Play between a carriage's rollers and their rail has to be taken out at assembly. This part carries one roller and must shift it towards or away from the rail by at least 0.6 mm, with an ordinary spanner put in from the side. An M5 screw from below then locks it.

Taking the carriage's underside as zero and measuring down: the roller's outer ring, 17 mm in diameter, starts at 7 mm; its inner ring, 8.2 mm outside and 5 mm bore, starts at 8.125 mm. The roller's middle is at 11 mm. Above zero is a 9 mm bored hole through 2.5 mm slot lips, with a nut on top that can follow the screw sideways. With the roller in mid-adjustment, the rail's flat side is 9 mm from the screw.

The roller sees 133 N sideways and 180 N up or down. 3,000 a year, two in each stage.

The bored hole stays put and the screw has to move, so the spigot stands 0.75 mm off the screw's axis. Turning the part a quarter either way from the middle moves the roller 0.75 mm in or out.

Spigot and bore overlap enough to leave a wall of about 1.2 mm on the thin side. The spigot is 8.96 x 2.2 mm, short of the lips' 2.5 mm, so the nut clamps the lips.

The stem carries a 7 mm hexagon. I keep the flange to 2.5 mm, which leaves 4.5 mm of height above the roller for the spanner, and beside the rail there is 5 mm off the hexagon's corners in mid-adjustment, and never less than 4.2 mm as it turns. The 14 mm flange takes the clamp force, and the stem ends on the inner ring at 8.125 mm.

Free-cutting steel suits it: stem, flange and 5.1 mm bore are turned, then the offset spigot and the hexagon are milled.

The part in FreeCAD (millimetres):

```python
"""Eccentric spacer. A spanner on the stem's hexagon turns it and moves the roller against the rail."""

import math

import FreeCAD as App
import Part
from FreeCAD import Vector

AXIS_Z = 37  # height of the carriage's middle, from the same level as ROD_Z
EDGE = 0.3  # break on small edges
PLAY = 0.04  # on the diameter of a slip fit
ROD_Z = 11
CARRIAGE_H = 30
ROLLER_HUB_W = 5.75
SPACER_D = 8
SPACER_FLANGE = 14
SPACER_BORE = 5.1
SPACER_L = AXIS_Z - CARRIAGE_H / 2 - ROD_Z - ROLLER_HUB_W / 2
SPIGOT_SEAT, SPIGOT_L = 9, 2.2
SPIGOT_D = SPIGOT_SEAT - PLAY
ECCENTRIC, ECCENTRIC_FLANGE_T = 0.75, 2.5  # the spigot's offset, and the flange's thickness
SPANNER = 7  # across the hexagon on its stem; a spanner has 4.5 between roller and flange, and at least 4.2 beside the rail


def chamfer_end(shape, z):
    """Breaks the edge of a cylinder's end at height z."""
    edges = [e for e in shape.Edges if abs(e.CenterOfMass.z - z) < 1e-6]
    return shape.makeChamfer(EDGE, edges)


def spacer(offset, flange):
    """z = 0 lies against the carriage. The spigot stands offset from the axle, along y."""
    disc = Part.makeCylinder(SPACER_FLANGE / 2, flange, Vector(0, 0, -flange))
    disc = chamfer_end(disc, -flange)
    stem = Part.makeCylinder(SPACER_D / 2, SPACER_L, Vector(0, 0, -SPACER_L))
    stem = chamfer_end(stem, -SPACER_L)
    spigot = Part.makeCylinder(SPIGOT_D / 2, SPIGOT_L, Vector(0, offset, 0))
    spigot = chamfer_end(spigot, SPIGOT_L)
    body = disc.fuse(stem).fuse(spigot).removeSplitter()

    bore = Part.makeCylinder(SPACER_BORE / 2, SPACER_L + SPIGOT_L + 2, Vector(0, 0, -SPACER_L - 1))
    mouth = Part.makeCone(SPACER_BORE / 2 + EDGE, SPACER_BORE / 2, EDGE, Vector(0, 0, -SPACER_L))
    return body.cut(bore).cut(mouth)


part = spacer(ECCENTRIC, ECCENTRIC_FLANGE_T)

# hexagon on the stem, below the flange
bottom = -ECCENTRIC_FLANGE_T - SPACER_L
corner_r = SPANNER / 2 / math.cos(math.radians(30))
corners = [
    Vector(corner_r * math.cos(math.radians(60 * i)), corner_r * math.sin(math.radians(60 * i)), bottom)
    for i in range(6)
]
hexagon = Part.Face(Part.makePolygon(corners + corners[:1])).extrude(Vector(0, 0, SPACER_L))
around = Part.makeCylinder(SPACER_FLANGE / 2, SPACER_L, Vector(0, 0, bottom)).cut(hexagon)

result = part.cut(around).removeSplitter()
Part.show(result)
```
